When no phone stands in a toy cart's phone holder, this part closes the slot and gives children a place to build.
- Slot: 60.4 x 13.0 mm at the mouth, narrowing by 0.6° on each side. The floor lies at least 43.6 mm down.
- The holder's top face, round the slot, is 64.6 x 19 mm.
- The holder is of ABS. The slot's back wall, 1.8 mm thick, has a catch window 5.6 mm wide, in the middle, from 11 to 16 mm below the mouth.
- Toy bricks must fit on top: studs 4.8 mm across, 1.7 mm high, on a pitch of 8 mm.
- It stays in when the cart is turned over, and a child pulls it out with less than 10 N.
- It must not rock when bricks are pressed on near its ends.
- Yearly need: 50,000.

Sixteen studs in two rows of eight fit on the holder's top, on a plate of 63.8 x 15.8 x 1.6 mm. ABS, injection moulded, gives studs that grip bricks well.

Two legs 41.5 mm long stand in the slot with 0.25 mm of play a side, so the plate can't rock, and they end clear of the floor. They are cored out from behind to walls of about 1.3 mm, which avoids sink marks; one slide does both.

Between the legs hangs a tongue, 6 mm wide and 1.4 mm thick at its root. Its nub reaches 0.8 mm into the window. Bending it out takes about 2.9 N. ABS rubs on the holder's ABS with a friction of about 0.6, so the face that holds the nub lies at 30° to the pull, which is then 2.9 x (0.58 + 0.6)/(1 - 0.58 x 0.6) = 5.2 N. A 45° face would put the nub's crest 0.6 mm nearer the root, where bending takes 3.3 N, and turn this into a pull of 3.3 x 1.6/0.4 = 13 N, 3 N more than a child may need. The strain is 1.5 x 1.4 x 0.8/12.7² = 1.0 %, which ABS bears again and again.

The part in build123d (millimetres):

```python
"""Holder cover. A plate of 2 x 8 studs on two legs, which stand in the holder when no phone does."""

import math
from build123d import *

STUD_D, STUD_H, STUD_PITCH = 4.8, 1.7, 8  # studs of the usual toy brick
DRAFT = 1.5
HOLDER_W = 64
HOLDER_T = 16.6
HOLDER_WALL = 1.8
HOLDER_DRAFT = 0.6
COVER_STUDS, COVER_T, LEG_GAP, LEG_L, LEG_WALL, LEG_PLAY = (8, 2), 1.6, 20.2, 41.5, 1.3, 0.25
LEG_X, LEG_Y = HOLDER_W / 2 - HOLDER_WALL - LEG_PLAY, HOLDER_T / 2 - HOLDER_WALL - LEG_PLAY
TONGUE_W, TONGUE_L, NUB, NUB_W, CATCH_Z = 6, 15.5, 0.8, 4, -11
CATCH_ANGLE = 30  # between the nub's holding face and the pull; at 45 the pull would be 13 N, over the 10 N allowed


def tan(degrees):
    return math.tan(math.radians(degrees))


def polygon(points, plane=Plane.XY):
    """A face through points (u, v) or (u, v, corner radius)."""
    with BuildSketch() as outline:
        with BuildLine():
            Polyline(*[p[:2] for p in points], close=True)
        make_face()
        for p in points:
            if len(p) > 2 and p[2]:
                fillet(outline.vertices().sort_by_distance(p[:2])[0], p[2])
    face = outline.sketch.face()
    return plane * (face if face.normal_at().Z > 0 else -face)


def turned(points, axis=Axis.Z, plane=Plane.XZ):
    """The solid of a profile (radius, height[, corner radius]) turned about z."""
    with BuildPart() as solid:
        revolve(polygon(points, plane), axis)
    return solid.part


def tapered(x, y, z0, z1, draft=DRAFT, radius=0):
    """A block over the spans x and y at z0, which narrows by the draft on its way to z1."""
    def level(z, less):
        left, right, front, back = x[0] + less, x[1] - less, y[0] + less, y[1] - less
        return polygon([(a, b, radius) for a, b in ((left, front), (right, front), (right, back), (left, back))], Plane.XY.offset(z))
    with BuildPart() as block:
        loft([level(z0, 0), level(z1, abs(z1 - z0) * tan(draft))], ruled=True)
    return block.part


def span(width, middle=0):
    return middle - width / 2, middle + width / 2


def and_mirror(shape, plane=Plane.YZ):
    return [shape, shape.mirror(plane)]


def stud():
    """A brick stud; its root is sunk into the face that it stands on."""
    return turned([(0, -0.8), (STUD_D / 2, -0.8), (STUD_D / 2, STUD_H, 0.3), (0, STUD_H)])


def leg_pocket():
    """Cores the +x leg out from behind"""
    across = (LEG_GAP / 2 + LEG_WALL - 0.1, LEG_X - LEG_WALL - 0.2)
    return tapered(across, (LEG_WALL - LEG_L, -0.05), -LEG_Y - 1, LEG_Y - LEG_WALL - 0.3, 0.6, 0.5).rotate(Axis.X, 90)


def tongue():
    """The cover's catch: one ramp leads its nub in, and the one above holds it, both at 30 degrees to the pull."""
    wall, lintel = HOLDER_T / 2 - HOLDER_WALL + CATCH_Z * tan(HOLDER_DRAFT), CATCH_Z - 0.05
    crest = lintel - NUB / tan(CATCH_ANGLE)
    nub = [(wall - 0.5, lintel + 0.5 / tan(CATCH_ANGLE)), (wall + NUB, crest), (wall + NUB, crest - 0.5), (wall - 0.5, 0.3 - TONGUE_L)]
    with BuildPart() as catch:
        add(tapered(span(TONGUE_W), (LEG_Y - LEG_WALL - 0.1, LEG_Y), 0, -TONGUE_L, HOLDER_DRAFT))
        extrude(polygon(nub, Plane.YZ), NUB_W / 2, both=True)
    return catch.part


with BuildPart() as leg:
    add(tapered((LEG_GAP / 2 - 0.3, LEG_X), span(2 * LEG_Y), 0, -LEG_L, HOLDER_DRAFT, 1.2))
    fillet(leg.faces().sort_by(Axis.Z)[0].edges(), 1.15)
    add(leg_pocket(), mode=Mode.SUBTRACT)
with BuildPart() as cover:
    with BuildSketch():
        RectangleRounded(COVER_STUDS[0] * STUD_PITCH - 0.2, COVER_STUDS[1] * STUD_PITCH - 0.2, 0.5)
    extrude(amount=COVER_T)
    with Locations((0, 0, COVER_T)), GridLocations(STUD_PITCH, STUD_PITCH, *COVER_STUDS):
        add(stud())
    add([*and_mirror(leg.part), tongue()])

result = cover.part
```
